Four metal arms stand out radially inside a prosthesis's shock absorber. A notched steel tube slides down and twists round them, and this part keeps it from striking them hard.

- Arm: 4 mm wide, 8.5 mm high, square corners, free and straight from 11.4 mm off the axis to 17.3 mm, where the housing's wall begins.
- Tube wall: 15.7 to 17 mm off the axis.
- The notch's end is 11.5 mm above the arm at rest, and must be stopped after 10 mm.
- After 15° of twist either way, the notch's flank lies parallel to the arm and must be stopped 5 mm from its centre line.
- It must stay on the arm without glue, in grease.
- 800 a year, four to a leg.

A soft stop has to cushion two motions, so one polyurethane sleeve wraps the whole arm. The distances set its outside. Stopping the twist 5 mm from the centre line makes it 10 mm wide, with 3 mm of urethane on each flank. Ending the stroke at 10 of 11.5 mm leaves 1.5 mm on top. I put the same 1.5 mm below, so it fits either way up.

The window is 4 × 8.5 mm with 1 mm corner radii. The arm's square corners stretch it, and that holds it on.

It is 5 mm long and sits from 11.4 to 16.4 mm off the axis. Its outer corners then lie at √(16.4² + 5²) = 17.1 mm, just inside the 17.3 mm bore, and it still covers the tube's flank.

The shape is a plain outline of one thickness, so both window and outside are milled from plate, and 800 a year need no mould.

The part in CadQuery (millimetres):

```python
"""Stop sleeve. z runs outward along the arm (the vane), from 11.4 mm off the absorber's axis; y runs along that axis."""

import cadquery as cq

SPIGOT_BOTTOM = 177
VANE_W = 4
VANE_TOP = 185.5
SLEEVE_W = 10
SLEEVE_CAP = 1.5
SLEEVE_L = 5


def rounded(length, width, radius):
    return cq.Sketch().rect(length, width).vertices().fillet(radius).reset()


def stop_sleeve_outlines():
    """Its outside, and its window, which is stretched over a vane."""
    height = VANE_TOP - SPIGOT_BOTTOM
    return rounded(SLEEVE_W, height + 2 * SLEEVE_CAP, 1), rounded(VANE_W, height, 1)


outside, window = stop_sleeve_outlines()

sleeve = (
    cq.Workplane("XY")
    .placeSketch(outside)
    .extrude(SLEEVE_L)
    .cut(cq.Workplane("XY").placeSketch(window).extrude(SLEEVE_L))
)

result = sleeve
```
